A small forward-looking video camera gives the remote pilot of an unmanned aircraft a view through the nose window. It needs a support on the avionics deck.

- Datum: midway between two M4 threads in the deck, 22 mm apart across the aircraft. The screws go in from above.
- The camera weighs 80 g and is 34 mm square. Its back has two M3 threads, 22 mm apart across the aircraft.
- Its axis lies 124 mm above the deck and its back 20 mm ahead of the datum, facing forward.
- Cables pass on either side: stay within 24 mm of the centreline.
- The engine shakes the deck at up to 108 Hz.
- Indoors in the nose, but damp.
- Quantity: 12 a year.

Three folds make the stand: a foot on the deck, an upright behind the camera and a flange along each edge of the upright. At 12 a year it is laser-cut and folded from 3.04 mm 5052 sheet, which takes the 4 mm inside bend, welded where the flanges stand on the foot, then anodised black.

The 44 mm width leaves the upright flat for 30 mm between its bends: the camera's back bears on all but its outer 2 mm on each side, and the heads of its screws lie flat. Flanges and welds stay inside the cable limit. The upright ends 22 mm above the camera's axis. The foot runs aft from the bend, so its two 4.5 mm holes lie 17 mm behind the upright, where a driver can come down on them. The camera's 3.4 mm holes are screwed from behind.

Strength is no issue with 80 g. Stiffness is: a plain upright, 38 mm wide, would give about 3 x 70,000 x 89 / 124³ = 10 N/mm, so it would sway at roughly 50 Hz, which the engine meets at 3,000 rpm, less than half its full speed. It would resonate there and shake the picture. So a 30 mm deep flange runs along each edge of the upright, folded aft and welded to the foot. With both, the upright gives about 3 x 70,000 x 25,000 / 124³ = 2,750 N/mm. That is some 280 times as stiff and puts its own sway near 800 Hz, far above 108 Hz. How much the deck gives under the foot, and picture shake at all engine speeds, still have to be tested. Stand and camera have about 0.0022 kg m² about the foot, so foot and deck together must take at least 0.0022 x (2π x 108)² = 1,000 N m per radian, or the sway falls back into the engine's range.

The model, in CadQuery:

```python
"""Camera stand."""

import cadquery as cq

SIDES = (-1, 1)
GAUGE_THICK = 3.04
BEND_R = 4
CLEAR = {3: 3.4, 4: 4.5, 5: 5.5, 6: 6.6, 8: 9}  # clearance holes by thread
CAMERA_RISE = 124
CAMERA_HOLES = 22
CAMERA_STAND = (-20, 10, 44)  # front face and heel from its screws, width; its flanges reach back to the heel

CAMERA_SEAT = cq.Plane(origin=(CAMERA_STAND[0], 0, CAMERA_RISE), xDir=(0, 0, 1), normal=(-1, 0, 0))  # on the stand; z looks ahead
CAMERA_SPOTS = [(0, k * CAMERA_HOLES / 2) for k in SIDES]


def make_camera_stand():
    """Flanges keep the upright from swaying. They stand on the foot, and are welded to it from outside."""
    front, heel, width = CAMERA_STAND
    bend, top = BEND_R + GAUGE_THICK, CAMERA_RISE + width / 2
    side = width / 2

    part = (
        cq.Workplane("XZ")
        .moveTo(front, top)
        .lineTo(front, bend)
        .tangentArcPoint((front + bend, 0), relative=False)
        .lineTo(heel, 0)
        .lineTo(heel, GAUGE_THICK)
        .lineTo(front + bend, GAUGE_THICK)
        .tangentArcPoint((front + GAUGE_THICK, bend), relative=False)
        .lineTo(front + GAUGE_THICK, top)
        .close()
        .extrude(width / 2 - 2 * BEND_R, both=True)  # the foot's bend stays clear of the flanges' bends
    )

    flanges = (
        cq.Workplane("XY", origin=(0, 0, bend))
        .moveTo(heel, side)
        .lineTo(front + bend, side)
        .tangentArcPoint((front, side - bend), relative=False)
        .lineTo(front, bend - side)
        .tangentArcPoint((front + bend, -side), relative=False)
        .lineTo(heel, -side)
        .lineTo(heel, GAUGE_THICK - side)
        .lineTo(front + bend, GAUGE_THICK - side)
        .tangentArcPoint((front + GAUGE_THICK, bend - side), relative=False)
        .lineTo(front + GAUGE_THICK, side - bend)
        .tangentArcPoint((front + bend, side - GAUGE_THICK), relative=False)
        .lineTo(heel, side - GAUGE_THICK)
        .close()
        .extrude(top - bend)
    )

    # behind its bend the foot takes the full width, under the flanges' ends
    foot = (
        cq.Workplane("YZ", origin=(front + bend, 0, 0))
        .polyline([
            (-side, 0),
            (side, 0),
            (side, bend),
            (side - GAUGE_THICK, bend),
            (side - GAUGE_THICK, GAUGE_THICK),
            (GAUGE_THICK - side, GAUGE_THICK),
            (GAUGE_THICK - side, bend),
            (-side, bend),
        ])
        .close()
        .extrude(heel - front - bend)
    )

    foot_holes = cq.Workplane("XY").pushPoints(CAMERA_SPOTS).circle(CLEAR[4] / 2).extrude(2 * GAUGE_THICK)
    camera_holes = cq.Workplane(CAMERA_SEAT).pushPoints(CAMERA_SPOTS).circle(CLEAR[3] / 2).extrude(-2 * GAUGE_THICK)
    return part.union(flanges).union(foot).cut(foot_holes).cut(camera_holes)


result = make_camera_stand()
```
